A gas spring presses an optical soil sensor down through its shank, a stainless box tube 40 mm wide and 50 mm deep. The part wanted links the two. The spring ends in a fork with a slot 12.2 mm wide and a 12 mm pin. The fork reaches 14 mm beyond the pin's axis towards the shank, and its slot is 24 mm deep on the other side. Measured from the shank's top end, the pin lies 32 mm above it, and 5 mm ahead of the tube's front face. The spring pushes with up to 1.5 kN, within 9 degrees of the shank's length, and swings slightly as the sensor floats. It works close above wet soil. One is needed a year.

The pin sits above the tube and slightly ahead of it, so the lug is a flat plate that hooks over the tube's front edge. It has 50 mm of weld down the front face, and a 7 mm step rests on the top end, so the spring's push goes partly straight into the tube.

Stainless 304 welds to the shank without a painted joint near wet soil. The plate is 12 mm thick to fill the fork, and is cut by laser with a 12.2 mm hole. Its end is rounded and stops 12 mm beyond the pin, half the slot's depth.

The neck at the tube's top edge is 17 x 12 mm and sees less than 30 MPa. Two points need care. Plate thickness varies by more than the 0.2 mm of play, so a thick one must be dressed. A stainless pin in a stainless hole may also gall, and should be greased.

CAD program (build123d, mm):

```python
"""Shank lug."""

from functools import cache
from math import hypot
from build123d import *

SHANK = (40, 50, 3, 5)
LUG_HOLE = 12.2
SHANK_PINS = (241, 443)
STRUT_EYES = ((30, 495), (66, 835))
UP, DOWN, RIGHT, LEFT, FORE, AFT = (Vector(v) for v in ((0, 0, 1), (0, 0, -1), (1, 0, 0), (-1, 0, 0), (0, 1, 0), (0, -1, 0)))
CUT = Mode.SUBTRACT


def outline(points, plane=Plane.XY):
    """A closed sketch through (x, y) or (x, y, corner radius)."""
    with BuildSketch(plane) as sketch:
        turn = sum(a[0] * b[1] - b[0] * a[1] for a, b in zip(points, [*points[1:], points[0]]))
        Polygon(*[p[:2] for p in points][::1 if turn > 0 else -1], align=None)
        for radius in sorted({p[2] for p in points if len(p) > 2 and p[2]}):
            corners = [p for p in points if p[2:] == (radius,)]
            fillet([v for v in sketch.vertices() if any(hypot(v.X - p[0], v.Y - p[1]) < 1e-4 for p in corners)], radius)
    return sketch.sketch


def prism(points, start, end, across="z", mode=Mode.ADD):
    """An outline in (x, y), (y, z) or (x, z), extruded along z, x or y."""
    plane = {"z": Plane.XY.offset(start), "x": Plane.YZ.offset(start), "y": Plane.XZ.offset(-start)}[across]
    extrude(outline(points, plane), amount=end - start, dir={"z": UP, "x": RIGHT, "y": FORE}[across], mode=mode)


def rod(d, start, end, mode=Mode.ADD):
    way = Vector(end) - Vector(start)
    with Locations(Plane(origin=start, z_dir=way)):
        Cylinder(d / 2, way.length, align=(Align.CENTER, Align.CENTER, Align.MIN), mode=mode)


def plate(points, t, holes=()):
    """A flat plate on z = 0 with round holes (x, y, d); a number for the outline gives a disc."""
    if isinstance(points, list):
        prism(points, 0, t)
    else:
        rod(points, (0, 0, 0), (0, 0, t))
    for x, y, d in holes:
        rod(d, (x, y, 0), (x, y, t), CUT)


@cache
def make_shank_lug():
    # Drawn from the gas spring's lower eye
    with BuildPart() as p:
        face, top = SHANK[1] / 2 - STRUT_EYES[0][0], SHANK_PINS[1] + 20 - STRUT_EYES[0][1]
        plate([(face, top - 50), (12, top - 25), (12, 12, 11), (-12, 12, 11), (-12, top), (face, top)], 12, [(0, 0, LUG_HOLE)])
    return p.part


result = make_shank_lug()
```
